The slewing gear of an excavator grapple runs in a round case under a floor plate. The drive pinion stands outside that circle and needs a housing of its own.

Datum: the slew axis and the floor's underside.

- Pinion: 95 mm across its teeth, centre 212.5 mm behind the axis, reaching 59 mm down.
- Round case: 375 mm outside, 6 mm wall, 62 mm deep, open for 60 mm to each side of the pinion's centre plane. The housing closes this opening.
- Floor: reaches 315 mm back and, over the housing, 165 mm to each side; over the round case it widens to 187.5 mm.
- A plate 3 mm thick closes the housing from below, its upper face 62 mm down. Its rear lip is held by two M6 screws, 60 mm apart and 44 mm down, and it comes off for service.
- The body turns past 68 mm down; the closing plate must fit above it.
- Mud, stones and knocks from outside. 200 a year.

The housing has to wrap three sides of the pinion and meet the floor and the round case. A U of 6 mm S355, laser-cut and bent twice, does it in one piece and matches the case's wall for welding.

It is 120 mm wide outside, so each side clears the teeth by 54 - 47.5 = 6.5 mm. The rear face lies at 275 mm, which leaves 9 mm behind the teeth. The sides run forward to 171 mm, where they meet the inner edge of the case's opening.

The inside bend radius is 8 mm. The U is 59 mm high, level with the pinion's foot, so the closing plate has room under it before the turning body: at 62 to 65 mm down it clears the pinion and the body by 3 mm each. A slot of 3 mm stays open under each side of the U, and mud and grit can enter there; the round case itself stands open by 68 - 62 = 6 mm above the body. To shut the slot, the U must be 62 mm high, down to the plate, with its lower edge chamfered 3 mm on the outside, along the rear wall and round both bends, to clear the bend of the plate's lip. Mud can still come in under the round case.

The two M6 threads are tapped straight into the rear wall. Six millimetres give six turns, enough for a light guard, and no nut has to be reached inside.

The part in build123d (millimetres):

```python
"""Skirt nose: the pinion's housing. The origin is on the slew axis, level with the housing's foot, 59 mm below the floor's underside; z points up, y to the back."""

from collections import namedtuple
from math import radians, tan
from build123d import *

Drilling = namedtuple("Drilling", "at along d depth tap pitch thread point through", defaults=(0, 0, 0, 118, False))
FRONT = (0, -1, 0)
SIDES = (-1, 1)
SKIRT_T = 6
BEND_R = 8
SKIRT_H = 62
TRAY_T = 3
TRAY_SCREW = (30, 21)
NOSE_HALF, NOSE_FRONT, NOSE_BACK, NOSE_H = 60, 171, 275, SKIRT_H - TRAY_T
NOSE_HOLES = [Drilling((s * TRAY_SCREW[0], NOSE_BACK, TRAY_SCREW[1] - 2 * TRAY_T), FRONT, 5, SKIRT_T, 6, 1, SKIRT_T, through=True) for s in SIDES]


def aim(at, way, across=None):
    """The place at a point whose z looks along way, and whose x along across."""
    return Plane(at, x_dir=across, z_dir=way).location


def round_off(sketch, *corners):
    for x, y, radius in corners:
        fillet(sketch.vertices().sort_by_distance((x, y, 0))[0], radius)


def outline(*corners):
    """A polygon of (x, y[, corner radius])."""
    with BuildSketch() as sketch:
        Polygon(*[corner[:2] for corner in corners], align=None)
        round_off(sketch, *[corner for corner in corners if len(corner) == 3])
    return sketch.sketch


def channel(half, front, back, thickness):
    """A bent U that opens to the front, by its outside sizes."""
    return outline((half, front), (half, back, BEND_R + thickness), (-half, back, BEND_R + thickness), (-half, front), (thickness - half, front),
                   (thickness - half, back - thickness, BEND_R), (half - thickness, back - thickness, BEND_R), (half - thickness, front))


def drill(holes):
    cutters = []
    for hole in holes:
        tip = hole.depth + hole.d / 2 / tan(radians(hole.point / 2))
        mouth = [(hole.tap / 2, 0), (hole.tap / 2, hole.thread), (hole.d / 2, hole.thread)] if hole.tap else [(hole.d / 2, 0)]
        section = Wire.make_polygon([(r, 0, z) for r, z in dict.fromkeys([(0, 0), *mouth, (hole.d / 2, hole.depth), (0, tip)])])
        cutters.append(aim(hole.at, hole.along) * Solid.revolve(Face(section), 360, Axis.Z))
    if cutters:
        add(cutters, mode=Mode.SUBTRACT)


with BuildPart() as nose:
    extrude(channel(NOSE_HALF, NOSE_FRONT, NOSE_BACK, SKIRT_T), NOSE_H)
    drill(NOSE_HOLES)

result = nose.part
```
